This panel closes the rear of a drone's hub, between two plates 48 mm apart on a flat 103 mm wide, and holds two battery sockets. From its centre, two posts offer M3 threads 44 mm to each side and 14 mm up and down; the sockets are centred 20 mm to each side and 5 mm up, bear on its inner face, and have M3 threads 13 mm above and below their own centres. Plugs of 32 × 16 mm with 2 mm corners pass through to the sockets, are pushed and pulled by hand with up to 60 N, and carry 50 V; 60 panels are needed a year.

The panel takes only hand loads and sits beside live contacts, so I choose phenolic laminate. It insulates, needs no finish and can be routed from 2 mm sheet in one setting.

The outline is 96 × 47.6 mm, which leaves 0.2 mm to each hub plate. Four 3.2 mm holes match the posts.

Each opening is 32.6 × 16.6 mm, giving the plug 0.3 mm all round. Its corners have a 2.2 mm radius, which a small cutter can follow and which still clears the plug's rounded corners. A 7.4 mm web remains between the openings.

The sockets stay behind the panel, held by 3.2 mm holes above and below each opening. A push on the plug therefore goes through the socket's screws, and a pull draws the socket against the panel.

The model, in FreeCAD:

```python
"""Rear panel, from the centre of its inner face; y points down and z outward."""

import FreeCAD as App
import Part
from FreeCAD import Vector

BOTH = (1, -1)
THIN_PLATE = 2
M3_FREE = 3.2
CORNER = 2.2  # milled inside corners
HUB_GAP = 48
PANEL_W = 96
POST_X = 44
PANEL_SCREW_Z = 14
SOCKET_X = 20
SOCKET_Z = 5
SOCKET_W = 32
SOCKET_H = 16
SOCKET_SCREW = 13


def circles(d, spots):
    return [Part.makeCylinder(d / 2, THIN_PLATE, Vector(x, y, 0)) for x, y in spots]


def rounded_plate(w, h, r, x=0, y=0):
    plate = Part.makeBox(w, h, THIN_PLATE, Vector(x - w / 2, y - h / 2, 0))
    upright = [e for e in plate.Edges if abs(e.CenterOfMass.z - THIN_PLATE / 2) < 1e-6]
    return plate.makeFillet(r, upright)


def make_front_panel():
    panel = rounded_plate(PANEL_W, HUB_GAP - 0.4, 1)
    return panel.cut(circles(M3_FREE, [(s * POST_X, t * PANEL_SCREW_Z) for s in BOTH for t in BOTH]))


sockets = [rounded_plate(SOCKET_W + 0.6, SOCKET_H + 0.6, CORNER, s * SOCKET_X, -SOCKET_Z) for s in BOTH]
screws = circles(M3_FREE, [(s * SOCKET_X, t * SOCKET_SCREW - SOCKET_Z) for s in BOTH for t in BOTH])

result = make_front_panel().cut(sockets + screws)
Part.show(result)
```
